A handheld camera gimbal has a control wheel that the index finger turns at the front of the grip. It drives a rotary encoder. Heights are from the wheel's lower edge, on the encoder's axis.

- Encoder shaft: 3 mm across, with a flat 1 mm from the axis that starts at 3.5; the shaft ends at 7.2.
- Encoder body: 10 x 10 mm, with its top at 3.2. The wheel may not touch it.
- Room in the grip: 25.9 mm across, from -0.4 to 9.4. Left and right, behind the axis, the holders of the encoder's board rise to -0.15 under the wheel's edge.
- It must not slip on the shaft or under a damp finger, and it goes on by hand without screws or glue.
- 200,000 a year.

The room is low and the encoder stands in the middle of it, so the wheel becomes a cup turned over the encoder: 25 mm across and 9 high. I mould it in acetal, which is tough enough for a press fit on a steel shaft.

The bore is D-shaped and 2.92 mm across, 0.08 under the shaft, so it grips while the flat carries the torque. A boss under the top lengthens that grip to 3.4 mm and ends at 3.8, which leaves 0.6 mm above the encoder's body.

Top and wall are both about 1.8 mm, so they cool evenly, and the inner corners have 1 mm fillets. For the finger there are 48 flutes, 0.4 mm deep. They start 0.8 mm above the lower edge, which leaves a plain rim for the mould to part on, and run out through the top, so the cavity draws straight off.

The part in CadQuery (millimetres):

```python
"""Dial. A ribbed cup over the encoder, keyed on the flat of its shaft; z = 0 is its rim."""

import math
import cadquery as cq

CAP_PRESS = 0.08  # the bore is this much smaller across than the shaft
DIAL_D = 25
DIAL_Z = (135.8, 144.8)
DIAL_RIBS = 48

DIAL_SHAFT_D, DIAL_SHAFT_FLAT, DIAL_SHAFT_TOP = 3, 1, 143
DIAL_FILLET = 1  # inside, under the top, at the wall and at the boss


def dial_shaft_section(less=0.0):
    radius = (DIAL_SHAFT_D - less) / 2
    half_flat = math.sqrt(radius**2 - DIAL_SHAFT_FLAT**2)
    return (
        cq.Workplane("XY")
        .moveTo(DIAL_SHAFT_FLAT, half_flat)
        .threePointArc((-radius, 0), (DIAL_SHAFT_FLAT, -half_flat))
        .close()
    )


r, high, socket = DIAL_D / 2, DIAL_Z[1] - DIAL_Z[0], DIAL_SHAFT_TOP - DIAL_Z[0]

dial = (
    cq.Workplane("XZ")
    .polyline([
        (0, high), (r - 0.8, high), (r - 0.15, high - 0.6), (r, 0), (r - 1.8, 0),
        (r - 2, socket), (2.9, socket), (2.8, socket - 3.4), (0, socket - 3.4),
    ])
    .close()
    .revolve(360, (0, 0, 0), (0, 1, 0))
    .edges(cq.selectors.BoxSelector((-1, -1, socket - 0.1), (1, 1, socket + 0.1)))
    .fillet(DIAL_FILLET)
)

# each flute leans inwards towards the top
flute_section = cq.Wire.makePolygon(
    [cq.Vector(r - 0.4, 0, 0.8), cq.Vector(r + 0.3, -0.7, 0.8), cq.Vector(r + 0.3, 0.7, 0.8)],
    close=True,
)
flute = cq.Solid.extrudeLinear(flute_section, [], cq.Vector(-0.15, 0, high))
flutes = cq.Compound.makeCompound(
    [flute.rotate(cq.Vector(0, 0, 0), cq.Vector(0, 0, 1), 360 * k / DIAL_RIBS) for k in range(DIAL_RIBS)]
)

result = dial.cut(flutes).cut(dial_shaft_section(CAP_PRESS).extrude(socket))
```
